Between a servo motor's body and its encoder sits a bracket that holds the rear bearing, which locates the shaft. Datum: the body's rear face, distances backward, angles counter-clockwise from the right-hand horizontal, seen from behind.

- Body: 40 mm square, its corners relieved to 3.9 mm radius about a 46 mm bolt circle, so that a key reaches the mounting bolts; 36 mm bore with an O-ring; M2 threads at (±10.2, ±17.5) mm
- Bearing 22 × 6 mm, rear face at 7.35 mm, clamped by a flat retainer 31.6 mm across, cut back to 11.7 mm radius from 29 to 94°; 76 N radial, 75 N axial backward, 43 N forward
- Potted windings, 25 to 34.3 mm across, end at 3.65 mm
- Cover: face at 7.2 mm, bore 34.3 mm with a 1 mm seal; M2 screws at (±17.5, ±11.9) mm. The upper two also clamp a 0.3 mm earth plate, which needs bare metal
- On a 13.3 mm radius: M2 screws at 0, 110, 180, 225 and 335°, 2 mm dowels at 150 and 300°
- M2 earth screw at radius 13.8 mm, 43°; its terminal needs bare metal
- Encoder's steel shield, 31.8 to 33.4 mm across, stands on the bracket at 9.6 mm and is earthed there, on bare metal
- Three-pin header, 2 mm wide, centred at radius 13.9 mm, 75°; its pins stand 2 mm apart, square to that radius
- 81 °C; 100,000 a year

Two spigots, a hub and a hollow for the windings make this a die casting, in A380. Both spigots, the joint faces and the bearing bore are turned; dowel holes are reamed and threads tapped.

The bearing sits in a 22.01 mm bore against a shoulder with a 19.2 mm hole, so 1.1 mm of its ring, inside the ring's 0.3 mm corner, is backed against the forward pull. The bore is 5.85 mm deep for a 6 mm bearing: the ring stands 0.15 mm proud, and the retainer clamps the ring before it touches the bracket.

The hollow's floor lies at 4.1 mm, 0.45 mm clear of the potting, and leaves 3.1 mm of metal for the M2 threads. A slot 3.4 mm wide passes the header with 0.7 mm a side.

The rear spigot is 34.2 mm across and 2.4 mm long. Side wings carry the cover's threads. The bracket is painted, but a step 0.3 mm deep at the two upper screws is cut bare for the earth plate. The seat of the earth screw's terminal and the rear spigot's end are kept bare too, as paint there could break the earth. So are the bearing bore and the front spigot with its joint face: paint would fill their play of 0.01 and 0.02 mm, and the body is earthed through that joint.

CAD program (CadQuery, mm):

```python
"""Rear bracket."""

import math
import cadquery as cq

SIDE = 40
MOUNT_CIRCLE = 46
MOUNT_ANGLE = 45
RELIEF_R, LOBE_R = 3.9, 0.9  # room for the bolts' heads and key
BODY_SCREW = (17.5, 10.2)
CAST_DRAFT = 1.5
CORE_DRAFT = 4
STOCK = 0.4  # on cast faces that are turned
LEAD_IN, SMALL_R = 0.3, 0.8
SLIP = 0.02  # play of a turned spigot
SPIGOT_L, SPIGOT_BORE, ROOM_D = 1.8, 34.6, 34.1  # the front spigot, its turned bore and the cast room behind
M2 = 2
M2_CLEAR = 2.4
M2_CORE = 1.6
FLANGE_T = 5.8
HUB_D, HUB_DRAFT = 24.2, 2  # the bearing hub
BEARING = (10, 22, 6, 13.8, 3.2)  # 6900 at both ends, C = 2.7 kN: 22,000 h at 3,000 rpm under both shaft loads at once
BEARING_PLAY = 0.01
FRAME_AT = FLANGE_T
FRAME_L = 31.5
STATOR_D = 36
SLOT_FLOOR = 15.9
BRACKET_AT, BRACKET_L = FRAME_AT + FRAME_L, 7.2
WING_HALF, WING_START, WING_FULL = 14, 0.3, 1.6
REAR_SEAT, REAR_POCKET_R = 5, 2.3
COVER_SCREW = (17.5, 11.9)
COVER_THREAD_L, COVER_HOLE_L = 4.6, 5.3
BRACKET_FLOOR, REAR_HUB_FACE, SHOULDER_HOLE = 4.1, 0.2, 19.2
BEARING_PROUD = 0.15  # the rear outer ring stands proud of the bracket, so that the retainer clamps it
COVER_SPIGOT_D, COVER_SPIGOT_BORE, COVER_SPIGOT_L = 34.2, 31.8, 2.4
FIXING_R, RETAINER_ANGLES, DOWEL_ANGLES = 13.3, (110, 225, 335), (150, 300)  # one circle for the screws and dowels of retainer and encoder
DOWEL_D = 2
EARTH_R = 13.8
EARTH_ANGLE = 43
LEAD_R = 13.9
LEAD_ANGLE = 75
LEAD_PITCH = 2
LEAD_SLOT_W = 3.4
LEAD_SLOT_END = 3.1
COVER_AT = BRACKET_AT + BRACKET_L
REAR_BEARING_END = COVER_AT + BEARING_PROUD
REAR_BEARING_AT = REAR_BEARING_END - BEARING[2]
PLATE_T = 0.3
PLATE_STEP_R, PLATE_STEP_END, PLATE_STEP_CORNER = 18.1, 9.5, 1.25  # its bed in the bracket


def polar(radius, angle):
    return (radius * math.cos(math.radians(angle)), radius * math.sin(math.radians(angle)))


def lean(height, angle):
    """How far a face that leans by angle moves over height."""
    return height * math.tan(math.radians(angle))


def mirrored(x, y):
    return [(x, y), (-x, y), (-x, -y), (x, -y)]


REAR_SCREWS = mirrored(BODY_SCREW[1], BODY_SCREW[0])
COVER_SCREWS = mirrored(*COVER_SCREW)
RETAINER_SCREWS = [polar(FIXING_R, a) for a in RETAINER_ANGLES]
SUPPORT_SCREWS = [polar(FIXING_R, a) for a in (0, 180)]
DOWELS = [polar(FIXING_R, a) for a in DOWEL_ANGLES]
EARTH_SCREW = polar(EARTH_R, EARTH_ANGLE)
LEAD_CENTRE = polar(LEAD_R, LEAD_ANGLE)


def half_section(points):
    """A face to revolve about z, from corners (radius, z) or (radius, z, corner radius)."""
    corners = [p[:2] for p in points]
    sketch = cq.Sketch().polygon([*corners, corners[0]])
    for r, z, size in (p for p in points if len(p) == 3):
        sketch = sketch.vertices(cq.selectors.NearestToPointSelector((r, z, 0))).fillet(size).reset()
    return sketch


def turned(points):
    """The solid that a half section sweeps about z."""
    return cq.Workplane("XZ").placeSketch(half_section(points)).revolve(360, (0, 0, 0), (0, 1, 0))


def rounded_rect(width, height, radius):
    return cq.Sketch().rect(width, height).vertices().fillet(radius).reset()


def body_outline():
    """The square section with a round relief at each corner."""
    centre = polar(MOUNT_CIRCLE / 2, MOUNT_ANGLE)[0]
    return (
        cq.Sketch()
        .rect(SIDE, SIDE)
        .push(mirrored(centre, centre))
        .circle(RELIEF_R, mode="s")
        .reset()
        .push(mirrored(SIDE / 2, SIDE / 2))
        .rect(SIDE - 2 * centre, SIDE - 2 * centre, mode="s")
        .reset()
        .clean()
        .vertices("<X or >X or <Y or >Y")
        .fillet(LOBE_R)
        .reset()
    )


def drafted(outline, bottom, top):
    """A cast block that narrows both ways from the parting plane."""
    parting = cq.Workplane("XY", origin=(0, 0, WING_FULL)).placeSketch(outline)
    upper = parting.extrude(top - WING_FULL, taper=CAST_DRAFT)
    lower = parting.extrude(bottom - WING_FULL, taper=CAST_DRAFT)
    return upper.union(lower)


def bracket_casting():
    """The rear bracket as it leaves the die, parted where its side wings are fullest."""
    part, back, ring_end = WING_FULL, BRACKET_L + STOCK, BRACKET_L + COVER_SPIGOT_L
    spigot, room, hub = STATOR_D / 2 + STOCK, ROOM_D / 2, HUB_D / 2
    ring, ring_bore = COVER_SPIGOT_D / 2 + STOCK, COVER_SPIGOT_BORE / 2 - STOCK / 2
    bore, hole = BEARING[1] / 2 - STOCK / 2, SHOULDER_HOLE / 2 - STOCK
    bore_floor = REAR_BEARING_AT - BRACKET_AT + STOCK

    # Side wings for the cover's screws
    wings = drafted(rounded_rect(SIDE, 2 * WING_HALF, LOBE_R), WING_START, back)
    casting = wings.union(drafted(body_outline(), -STOCK, back))

    # Seats of the four body screws
    seats = (
        cq.Workplane("XY", origin=(0, 0, REAR_SEAT))
        .pushPoints([(x + math.copysign(REAR_POCKET_R, x), y + math.copysign(REAR_POCKET_R, y)) for x, y in REAR_SCREWS])
        .placeSketch(rounded_rect(4 * REAR_POCKET_R, 4 * REAR_POCKET_R, REAR_POCKET_R))
        .extrude(back - REAR_SEAT, taper=-CORE_DRAFT)
    )
    casting = casting.cut(seats)

    # Spigots for the frame and for the cover
    casting = casting.union(turned([(0, 0), (spigot + lean(SPIGOT_L, CORE_DRAFT), 0), (spigot, -SPIGOT_L), (0, -SPIGOT_L)]))
    slope = lean(COVER_SPIGOT_L, CORE_DRAFT)
    casting = casting.union(turned([(ring_bore - 1, BRACKET_L), (ring + slope, BRACKET_L), (ring, ring_end), (ring_bore, ring_end),
                                    (ring_bore - slope, back, 0.6), (ring_bore - 1, back)]))

    # Room for the coil ends round the bearing hub
    casting = casting.cut(turned([(0, -SPIGOT_L), (room, -SPIGOT_L), (room - lean(SPIGOT_L + BRACKET_FLOOR, CORE_DRAFT / 2), BRACKET_FLOOR, SMALL_R),
                                  (hub + lean(BRACKET_FLOOR - REAR_HUB_FACE, HUB_DRAFT), BRACKET_FLOOR, SMALL_R), (hub, REAR_HUB_FACE), (0, REAR_HUB_FACE)]))

    # Bearing bore, cored from the encoder's side
    return casting.cut(turned([(0, REAR_HUB_FACE), (hole + STOCK / 2, REAR_HUB_FACE), (hole, part), (hole + STOCK / 2, bore_floor),
                               (bore - lean(back - bore_floor, CORE_DRAFT), bore_floor, 0.6), (bore, back), (0, back)]))


def through_holes(points, d):
    return cq.Workplane("XY").pushPoints(points).circle(d / 2).extrude(SIDE, both=True)


def lead_slot(z, width):
    """The outline round the three phase pins."""
    return cq.Workplane("XY", origin=(*LEAD_CENTRE, z)).slot2D(2 * LEAD_PITCH + width, width, LEAD_ANGLE + 90)


spigot, bore, hole = (STATOR_D - SLIP) / 2, (BEARING[1] + BEARING_PLAY) / 2, SHOULDER_HOLE / 2
ring, ring_bore, ring_end = COVER_SPIGOT_D / 2, COVER_SPIGOT_BORE / 2, BRACKET_L + COVER_SPIGOT_L
shoulder = REAR_BEARING_AT - BRACKET_AT

bracket = bracket_casting()

# Joint faces and both spigots
bracket = bracket.cut(turned([(SIDE, 0), (spigot, 0), (spigot, LEAD_IN - SPIGOT_L), (spigot - LEAD_IN / 4, -SPIGOT_L), (SIDE, -SPIGOT_L)]))
bracket = bracket.cut(turned([(SIDE, BRACKET_L), (ring, BRACKET_L), (ring, ring_end - LEAD_IN), (ring - LEAD_IN, ring_end), (SIDE, ring_end)]))

# What is turned out of a spigot, to clear the stator's resin
bracket = bracket.cut(turned([(SLOT_FLOOR, -SPIGOT_L), (SPIGOT_BORE / 2, -SPIGOT_L), (SPIGOT_BORE / 2, BRACKET_FLOOR), (SLOT_FLOOR, BRACKET_FLOOR)]))

# Bearing bore with its shoulder, and the retainer's seat
bracket = bracket.cut(turned([(0, 0), (hole, 0), (hole, shoulder), (bore, shoulder), (bore, BRACKET_L - LEAD_IN), (bore + LEAD_IN, BRACKET_L), (ring_bore, BRACKET_L),
                              (ring_bore, ring_end - LEAD_IN), (ring_bore + LEAD_IN, ring_end), (0, ring_end)]))

bracket = bracket.cut(through_holes(REAR_SCREWS, M2_CLEAR))
bracket = bracket.cut(through_holes([*RETAINER_SCREWS, *SUPPORT_SCREWS, EARTH_SCREW], M2))
bracket = bracket.cut(through_holes(DOWELS, DOWEL_D))

# A blind tapped hole that goes down from z = 0 and ends in the drill's point
tapped_hole = turned([(0, 0), (M2 / 2, 0), (M2 / 2, -COVER_THREAD_L), (M2_CORE / 2, -COVER_THREAD_L),
                      (M2_CORE / 2, -COVER_HOLE_L), (0, -COVER_HOLE_L - lean(M2_CORE / 2, 20))])
for x, y in COVER_SCREWS:
    bracket = bracket.cut(tapped_hole.translate((x, y, BRACKET_L)))

bracket = bracket.cut(lead_slot(BRACKET_L, LEAD_SLOT_W).extrude(LEAD_SLOT_END - BRACKET_L))

# Bare step onto which the earth plate is screwed
step = (
    cq.Sketch()
    .push([(0, PLATE_STEP_END + SIDE / 2)])
    .rect(2 * SIDE, SIDE)
    .reset()
    .circle(PLATE_STEP_R, mode="s")
    .vertices(cq.selectors.BoxSelector((-PLATE_STEP_R, 0, -1), (PLATE_STEP_R, PLATE_STEP_R, 1)))
    .fillet(PLATE_STEP_CORNER)
    .reset()
)
bracket = bracket.cut(cq.Workplane("XY", origin=(0, 0, BRACKET_L)).placeSketch(step).extrude(-PLATE_T))

result = bracket
```
